- Supports the thin front skin of a robot's column halfway up and ties it to the frame.
- Datum: front face of a flat cross bar, and the column's middle.
- The bar has two 4.5 mm holes, 18 mm to each side. Their screws, M4 x 12, come from behind through 4.76 mm of bar.
- Screw heads stand out from the bar 56 mm to each side: 10.5 mm across, 3.3 mm high.
- The skin's inside is about 208 mm wide level with the bar's face. It narrows toward the front, which is nearly flat and about 68 mm ahead. It also tapers along the column.
- The skin is 3 mm ABS and may not show a screw. It must come off with this part when the screws are undone.
- A person may push on it with 90 N. 20 a year.

The skin can't show a screw, so the rib is bonded to it and screwed to the bar. Its edge follows the skin's inside with 0.15 mm for adhesive, and it slopes with the taper, so the bond is even. At 10 mm thick, with some 300 mm of edge, the bond has about 3,000 mm², and 90 N is 0.03 MPa.

The fitter reaches the screws only from behind, so the threads belong in the rib: two 5 mm holes, 10 mm deep, for melted-in M4 inserts. The rib bears on the bar between the two screw heads and is cut back 5 mm beyond, which clears them.

A window of about 124 x 36 mm saves powder. It leaves 14 mm where the rib bears on the bar, 9 mm where it is cut back and about 18 mm at the front.

An edge curved in two directions, needed twenty times a year, suits sintered PA12: no form, no milling. It is hidden and stays bare.

CAD program (CadQuery, mm):

```python
"""Neck rib. The bar's front face lies at y = -19.76 and the skin's front toward -y; z runs up along the column, from the middle of the rib's thickness."""

import math
import cadquery as cq


def sin(angle):
    return math.sin(math.radians(angle))


def cos(angle):
    return math.cos(math.radians(angle))


def tan(angle):
    return math.tan(math.radians(angle))


SIDES = (1, -1)
RIGHT = (1, 0, 0)
PLATE = 4.76
WALL = 3
GLUE = 0.15
WAIST_Z = 290
NOSE_Y, NOSE_R, BOW_R, FLANK_X = -332, 120, 550, 260
BOW_Y = NOSE_Y + NOSE_R + math.sqrt((BOW_R - NOSE_R) ** 2 - (BOW_R - FLANK_X) ** 2)  # where the bow runs into the flank
LEAN, SEAM_Y = 20, -209  # the seam between front and back is a plane that leans back from the waist
FOOT_ANGLE = math.degrees(math.asin((BOW_Y - SEAM_Y) / BOW_R))
FOOT_X = FLANK_X - BOW_R * (1 - cos(FOOT_ANGLE))
BACK_DEPTH = 42
CHEST = [  # z; the front's y and crown radius; corner radius; the side's x at the seam, angle there and radius; depth behind the seam
    (WAIST_Z, NOSE_Y, NOSE_R + 2, NOSE_R - 8, FOOT_X, FOOT_ANGLE, BOW_R, 70),
    (350, -326, 140, 92, 166, 32, 550, 48),
    (410, -310, 180, 68, 161, 30, 600, 44),
    (480, -277, 260, 48, 149, 27, 700, 43),
    (560, -231, 400, 34, 133, 23, 900, BACK_DEPTH),
    (640, -185, 700, 25, 117, 18, 1200, BACK_DEPTH),
    (710, -147, 1500, 19, 101, 11, 2000, BACK_DEPTH),
]
NECK_Z, NECK_X, NECK_DRAFT, NECK_R, CHEST_SLOPE = 780, 86, 2.5, 16, 27
HOOD_ROOT = (-95, 808)  # y, z
YOKE_X = 36
PROFILE = 30
POST_X = YOKE_X + PLATE + PROFILE / 2
RIBS = (130, 380, 600)
RIB_SCREW_X = 18
RIB_T = 10
RIB_RIM = 14
BAR_FRONT = PROFILE / 2 + PLATE


def seam_y(z):
    return SEAM_Y + (z - WAIST_Z) * tan(LEAN)


COLUMN = cq.Location((0, SEAM_Y, WAIST_Z), RIGHT, -LEAN)  # y behind the seam, z along the lean
ALONG = (0, sin(LEAN), cos(LEAN))


def block(x, y, z):
    """A box between two limits on each axis."""
    return (
        cq.Workplane("XY")
        .box(abs(x[1] - x[0]), abs(y[1] - y[0]), abs(z[1] - z[0]), centered=False)
        .translate((min(x), min(y), min(z)))
    )


def crossing(a, radius_a, b, radius_b):
    """The foremost point where the circles about a and b cross."""
    way, apart = (b - a).normalized(), (b - a).Length
    along = (apart ** 2 + radius_a ** 2 - radius_b ** 2) / (2 * apart)
    across = cq.Vector(way.y, -way.x) * math.sqrt(radius_a ** 2 - along ** 2)
    return min((a + way * along + across * side for side in SIDES), key=lambda point: point.y)


def chest_side(k, wall):
    """Row k's side: its arc's centre and radius, and the wall there as a level cut shows it."""
    z, _, _, _, seam_x, angle, radius, _ = CHEST[k]
    below, above = CHEST[max(k - 1, 0)], CHEST[min(k + 1, len(CHEST) - 1)]
    slope = tan(LEAN) * sin(angle) - (above[4] - below[4]) / (above[0] - below[0]) * cos(angle) if k else 0
    level_wall = wall * math.hypot(1, slope)
    centre = cq.Vector(seam_x, seam_y(z)) - cq.Vector(cos(angle), -sin(angle)) * radius
    return centre, radius - level_wall, level_wall


def on_arc(centre, radius, y):
    return cq.Vector(centre.x + math.sqrt(radius ** 2 - (y - centre.y) ** 2), y)


def front_section(k, wall):
    """A level cut through the column's front: crown, two corners, and two sides that run past the seam."""
    z, nose, crown_r, corner_r, *_ = CHEST[k]
    below, above = CHEST[max(k - 1, 0)], CHEST[min(k + 1, len(CHEST) - 1)]
    side, side_r, side_wall = chest_side(k, wall)
    front_wall = wall * math.hypot(1, (above[1] - below[1]) / (above[0] - below[0]) if k else 0)
    crown, corner_r = cq.Vector(0, nose + crown_r), corner_r - side_wall
    corner = crossing(side, side_r - corner_r, crown, crown_r - side_wall - corner_r)
    a, b = (corner + (corner - centre).normalized() * corner_r for centre in (crown, side))
    c = on_arc(side, side_r, seam_y(z) + 20)
    return (
        cq.Workplane("XY", origin=(0, front_wall - side_wall, z))
        .moveTo(a.x, a.y)
        .radiusArc((b.x, b.y), -corner_r)
        .radiusArc((c.x, c.y), -side_r)
        .lineTo(-c.x, c.y)
        .radiusArc((-b.x, b.y), -side_r)
        .radiusArc((-a.x, a.y), -corner_r)
        .threePointArc((0, nose + side_wall), (a.x, a.y))
        .close()
        .val()
    )


def neck_section(wall):
    """The level cut at the neck's foot: the chest's slope between the neck's drafted sides, with its front edges rounded."""
    foot = NECK_Z - 40
    half = [(NECK_X - wall + behind * tan(NECK_DRAFT), behind) for behind in (-250, 250)]
    sides = (
        cq.Workplane(cq.Plane((0, SEAM_Y, WAIST_Z), RIGHT, ALONG))
        .polyline([*half, *[(-x, y) for x, y in reversed(half)]])
        .close()
        .extrude(1000)
    )
    neck = (
        cq.Workplane("YZ")
        .polyline([
            HOOD_ROOT,
            (HOOD_ROOT[0] + (foot - HOOD_ROOT[1]) * tan(CHEST_SLOPE), foot),
            (90, foot),
            (90, HOOD_ROOT[1]),
        ])
        .close()
        .offset2D(-wall, "intersection")
        .extrude(NECK_X + 30, both=True)
        .intersect(sides)
        .faces("<Y")
        .edges("not |X")
        .fillet(NECK_R - wall)
        .intersect(block((-200, 200), (-250, seam_y(NECK_Z) + 20), (NECK_Z, HOOD_ROOT[1])))
    )
    return neck.faces("<Z").val().outerWire()


def front_body(wall=0.0):
    sections = [front_section(k, wall) for k in range(len(CHEST))]
    return cq.Solid.makeLoft([*sections, neck_section(wall)])


def rib(along, rim):
    """A former with two M4 inserts, screwed to its cross bar before the front shell is bonded onto it."""
    place = COLUMN * cq.Location((0, 0, along))
    piece = cq.Workplane(obj=front_body(WALL + GLUE).moved(place.inverse)).intersect(
        block((-FLANK_X, FLANK_X), (-200, -BAR_FRONT), (-RIB_T / 2, RIB_T / 2))
    )
    box = piece.val().BoundingBox()
    for side in SIDES:  # room for the cross bar's screw heads
        piece = piece.cut(block((side * (POST_X - 20), side * FLANK_X), (-BAR_FRONT - 5, 0), (-RIB_T, RIB_T)))
    height = -box.ymin - BAR_FRONT - 2 * RIB_RIM - 4
    window = (
        cq.Workplane("XY", origin=(0, -BAR_FRONT - RIB_RIM - height / 2, 0))
        .box(2 * (box.xmax - rim), height, 2 * RIB_T)
        .edges("|Z")
        .fillet(8)
    )
    inserts = (
        cq.Workplane("XZ", origin=(0, -BAR_FRONT, 0))
        .pushPoints([(side * RIB_SCREW_X, 0) for side in SIDES])
        .circle(5 / 2)
        .extrude(10)
    )
    return piece.cut(window).cut(inserts)


result = rib(RIBS[1], 3 * RIB_RIM)
```
